Suction cups of a glass lifter sit on arms that leave the frame's vertical side at 45 degrees, this one downward. Measure along the arm from the middle of its root. At 160 mm a cup hangs on an 11.85 mm cross pin, which must slide 10 mm toward the front, from 28 to 18 mm behind the front face; a 20 mm stem on the cup guides through the rear. The open end takes a 44 mm square extension, held by a 12 mm cross pin at 225 mm and an M8 clamp screw from the front at 198 mm, which runs in a round weld nut, 19 mm across and 8 mm high, on the front wall. The cup's ears leave 51 mm between them. It pulls with up to 2 kN. Two per lifter make 600 a year.

The extension and the cup's ears between them pick the section: 50 mm square tube with a 2.5 mm wall has a 45 mm bore for the 44 mm bar and fits the 51 mm gap. At the root, 2 kN × 160 mm over 6.9 cm³ is 46 MPa, so S355 has plenty in hand.

The tube is sawn to 280 mm along its middle, with a 45 degree mitre that lies flat on the frame for welding. Both side walls get a milled slot, 12.4 mm wide and 21.85 long, whose ends stop the pin after exactly 10 mm. The rear wall has a 20.75 mm hole for the stem, so the cup stays square to the arm as it slides.

A 12.5 mm hole crosses both sides at 225 mm. A 12 mm hole would leave the 12 mm extension pin no play, and 0.1 mm of paint all round would make it 0.2 mm too small; at 12.5 mm the painted hole still leaves the pin 0.3 mm. The 9 mm clamp hole at 198 mm is in the front wall only.

The model, in OpenSCAD:

```openscad
// Falling arm, along X from the middle of its root. Z = 0 is the tube's middle; the front face lies at Z = 25, and CUP_PIN_Z counts from that face.

$fn = 96;

TUBE = 50;
TUBE_WALL = 2.5;
TUBE_R = 4;
ARM_ANGLE = 45;
ARM_L = 280;
CUP_AT = 160;
CLAMP_AT = 198;
EXTENSION_PIN_AT = 225;
CLAMP_HOLE = 9;
EXTENSION_PIN_HOLE = 12.5;  // play for the 12 mm pin, and room for the paint
CUP_FLOAT = 10;
CUP_PIN_Z = -28;
CUP_PIN_HOLE = 12;
CUP_PIN_D = 11.85;
CUP_SLOT_W = CUP_PIN_HOLE + 0.4;  // behind the ears
STEM_HOLE = 20.75;

module rod(d, z0, z1) {
    translate([0, 0, min(z0, z1)])
        cylinder(d = d, h = abs(z1 - z0));
}

module rounded_rectangle(width, depth, radius) {
    offset(r = radius)
        square([width - 2 * radius, depth - 2 * radius], center = true);
}

module tube_section(width, depth, wall, radius) {
    difference() {
        rounded_rectangle(width, depth, radius);
        rounded_rectangle(width - 2 * wall, depth - 2 * wall, radius - wall);
    }
}

module slot(length, width) {
    hull()
        for (side = [-1, 1])
            translate([0, side * (length - width) / 2])
                circle(d = width);
}

hand = -1;

difference() {
    translate([-TUBE, 0, 0])
        rotate([90, 0, 90])
            linear_extrude(ARM_L + TUBE)
                tube_section(TUBE, TUBE, TUBE_WALL, TUBE_R);

    // mitre at the root
    rotate([0, 0, -hand * ARM_ANGLE])
        translate([-2 * TUBE, -2 * TUBE, -TUBE])
            cube([2 * TUBE, 4 * TUBE, 2 * TUBE]);

    translate([CLAMP_AT, 0, 0])
        rod(CLAMP_HOLE, 0, TUBE);
    translate([CUP_AT, 0, 0])
        rod(STEM_HOLE, 0, -TUBE);

    rotate([90, 0, 0])
        linear_extrude(2 * TUBE, center = true) {
            translate([EXTENSION_PIN_AT, 0])
                circle(d = EXTENSION_PIN_HOLE);
            translate([CUP_AT, TUBE / 2 + CUP_PIN_Z + CUP_FLOAT / 2])
                slot(CUP_FLOAT + CUP_PIN_D, CUP_SLOT_W);
        }
}
```
